Five columns hold a robot's 3 mm steel floor plate below the 8 mm aluminium plates that carry its castors. Facing sides of the plates are 42 mm apart. Each column stands on a common axis of two 6.6 mm holes, one in each plate, and screws come in from outside both plates.

Worst load on one column: 310 N along it, if the robot's whole weight comes on it, and 110 N across it when the castors hit a sill. A castor swings past, and the battery's cage and the rear cliff sensors stand 13 mm from the nearest column's axis, so stay within 12 mm of the axis. The robot is used in dry rooms. We build 1,000 robots, so 5,000 columns a year.

Length is the one size that matters here, because all five set the plates parallel. A turned bar gives two square faces 42 mm apart, so the columns are turned from 16 mm 6061 aluminium, with no work on the outside but a 0.4 mm chamfer.

The diameter comes from the seat: 16 mm leaves a ring more than 4 mm wide round the plate's 6.6 mm hole. Strength is not the limit. If one column took the whole 110 N, held at both ends, it would see 110 × 21 = 2.3 N·m, about 6 MPa at the threaded section.

Each end has an M6 thread 15 mm deep. That takes a 16 mm screw through the thin plate and a 20 mm one through the thick plate. Both ends are alike, so it can't be fitted upside down.

The part in build123d (millimetres):

```python
"""Castor spacer."""

from build123d import *

CHASSIS_Z = 25
CHASSIS_T = 3
DECK_Z = 180
FLOOR = CHASSIS_Z + CHASSIS_T
CASTOR_H = 70
CASTOR_PLATE_T = 8
CASTOR_TOP = CASTOR_H + CASTOR_PLATE_T
SPACER_D = 16


def rod(at, way, profile):
    """A body of revolution from at along way, through (diameter, distance) corners."""
    plane = Plane(at, z_dir=way)
    corners = [(0, profile[0][1]), *profile, (0, profile[-1][1])]
    face = Face(Wire.make_polygon([plane.from_local_coords((d / 2, 0, s)) for d, s in corners]))
    return Solid.revolve(face, 360, Axis(at, way))


def bore(at, way, d, length, start=-1):
    return rod(at, way, [(d, start), (d, length)])


UP = (0, 0, 1)
BREAK = 0.4
SPACER_STEPS, CASTOR_SPACER_STEPS, HANGER_STEPS = [[(SPACER_D, 0, length)] for length in (DECK_Z - FLOOR, CASTOR_H - FLOOR, DECK_Z - CASTOR_TOP)]
SPACER_THREAD = 15


def profile(steps, inside=False, edge=BREAK):
    """The corners (diameter, z) of a stepped outside or bore; its ends and its outside corners are chamfered."""
    way, corners = (-1 if inside else 1), []
    for k, (d, low, high) in enumerate(steps):
        before, after = k == 0 or way * steps[k - 1][0] < way * d, k == len(steps) - 1 or way * steps[k + 1][0] < way * d
        corners += [(d - 2 * way * edge, low), (d, low + edge)] if before and (k == 0 or not inside) else [(d, low)]
        corners += [(d, high - edge), (d - 2 * way * edge, high)] if after and (k == len(steps) - 1 or not inside) else [(d, high)]
    return corners


def turned(steps, inside=(), *patterns):
    """A turned piece about z; patterns: (diameter, places, from, to) of holes along it."""
    with BuildPart() as part:
        with BuildSketch(Plane.XZ):
            back = profile(inside, True)[::-1] if inside else [(0, steps[-1][2]), (0, steps[0][1])]
            Polygon(*[(d / 2, z) for d, z in profile(steps) + back], align=None)
        revolve()
        for d, places, low, high in patterns:
            add([bore((x, y, 0), UP, d, high, low) for x, y in places], mode=Mode.SUBTRACT)
    return part.part


CENTRE = [(0, 0)]
steps = CASTOR_SPACER_STEPS

length = steps[0][2]

result = turned(steps, (), (6, CENTRE, 0, SPACER_THREAD), (6, CENTRE, length - SPACER_THREAD, length))
```
